Each of a drone's four motors stands on a plate that bridges two clamps on the arm. From the motor's axis, with x outward along the arm, the clamps are centred at x = ±24, 6 mm long and 31 mm wide, and take M3 screws 12.5 mm to each side; the inner one has a third at (-24, 0). The motor's flange is 32 mm across, with M3 threads at 9.5 mm radius (45 and 225 degrees) and 12.5 mm radius (135 and 315 degrees), and its bearing tube is open below, 9 mm wide. Thrust is 12 N upwards and torque up to 0.46 N m, outdoors; 80 plates a year.

Between the clamps' inner faces the plate spans 42 mm. Taken as a simple beam, 12 N in the middle gives 126 N mm. Across the centre hole 27 mm of width is left, so a 2 mm plate sees about 7 MPa. FR4 has ample strength for that, and it is drilled and routed like a bare board, many from one sheet.

The plate is 54 mm long. Its ends are 32 mm wide to cover the clamps, and the middle swells to a 36 mm disc, which supports the whole 32 mm flange. The corners are rounded to 2 mm.

A 9 mm hole in the centre continues the open bearing tube. The nine screw holes are all 3.4 mm: four for the motor, four for the clamp screws and one for the inner clamp's middle screw. The motor screws come from below, so they go in before the plate is laid on the arm.

The model, in CadQuery:

```python
"""Motor plate."""

import math
import cadquery as cq

TUBE_TIP = 27
TIP_CLAMPS = (24, -24)
CLAMP_T = 6
CLAMP_HALF = 15.5
CLAMP_PITCH = 12.5
TIP_PLATE_R = 18
TIP_PLATE_WAIST = 10
M3_CLEAR = 3.4
PLATE_T = 2
MOTOR_SCREWS = [(9.5, 45), (12.5, 135), (9.5, 225), (12.5, 315)]  # radius and angle: pairs 19 and 25 apart
MOTOR_CLEAR_D = 9
MOTOR_HOLES = [(r * math.cos(math.radians(a)), r * math.sin(math.radians(a))) for r, a in MOTOR_SCREWS]
TIP_SCREWS = [(s, t) for s in TIP_CLAMPS for t in (-CLAMP_PITCH, CLAMP_PITCH)]
TIP_CENTRE_SCREWS = [(TIP_CLAMPS[1], 0)]


def both_sides(half):
    """A closed outline from its half at positive x, given in order of rising y."""
    return [*half, *((-x, y) for x, y in reversed(half))]


def tip_blank():
    """The waisted plate over an arm's two tip clamps, swelling round the motor."""
    neck = TIP_CLAMPS[0] - CLAMP_T
    half = [(CLAMP_HALF + 0.5, -TUBE_TIP), (CLAMP_HALF + 0.5, -neck - 2), (TIP_PLATE_WAIST, -neck + 4), (TIP_PLATE_WAIST, neck - 4), (CLAMP_HALF + 0.5, neck + 2), (CLAMP_HALF + 0.5, TUBE_TIP)]
    return (
        cq.Workplane("XY")
        .polyline([(-y, x) for x, y in both_sides(half)])
        .close()
        .extrude(PLATE_T)
        .union(cq.Workplane("XY").circle(TIP_PLATE_R).extrude(PLATE_T))
        .edges("|Z")
        .fillet(2)
    )


plate = (
    tip_blank()
    .faces(">Z")
    .workplane(origin=(0, 0, PLATE_T))
    .hole(MOTOR_CLEAR_D)
    .pushPoints([*MOTOR_HOLES, *TIP_CENTRE_SCREWS, *TIP_SCREWS])
    .hole(M3_CLEAR)
)

result = plate
```
